Beside the doorway of a gas cabinet, a slim upright separates the left door from a narrow pipe duct; it stands between a lower and an upper frame rail, both 38.1 mm deep and 1,185.4 mm apart. The door, about 7 kg and 478 mm wide, hangs on it by three hinges 129, 579 and 1,029 mm above the lower rail, whose flags reach 17 mm behind the cabinet's front in a 4 mm gap, and a foam seal sticks to the same flank from 17.5 to 24.5 mm behind the front. The edges of door and duct cover are only 10.8 mm apart, and two cross straps tie the upright to the corner post at 206 and 969 mm above the lower rail; 150 are needed a year, for indoor use.

The hinge gap leaves 6.8 mm between door and duct cover, which is too little for a useful tube. I therefore set a steel plate on edge: 4.76 mm thick, 38.1 mm deep and 1,185.4 mm long. It is laser cut, welded to the rails and powder coated with the frame. The duct cover keeps a 2 mm gap.

The depth matches the rails. It gives the hinge flags a flat flank to be welded to, with the seal's strip behind them.

The door's weight makes a moment of 7 x 9.81 x 0.24 = 16 N m, which the outer hinges, 900 mm apart, turn into a pair of forces of 18 N. With the door open they act along the plate's depth, where it is stiff. With the door shut they push it sideways, where it is weak, but the straps hold it within 80 mm of both outer hinges.

It needs no holes, as everything on it is welded or stuck.

CAD program (CadQuery, mm):

```python
"""Gas mullion."""

import cadquery as cq

SKIN = 1.52
PLATE_5 = 4.76
SPLIT_Z = 1250
TOP_Z = 2475
RAIL = 38.1
GAS_RAIL_HIGH = 19.05
GAS_OPENING_HIGH = (TOP_Z - SKIN - GAS_RAIL_HIGH) - (SPLIT_Z + GAS_RAIL_HIGH)

result = cq.Workplane("XY").box(PLATE_5, RAIL, GAS_OPENING_HIGH, centered=False)
```
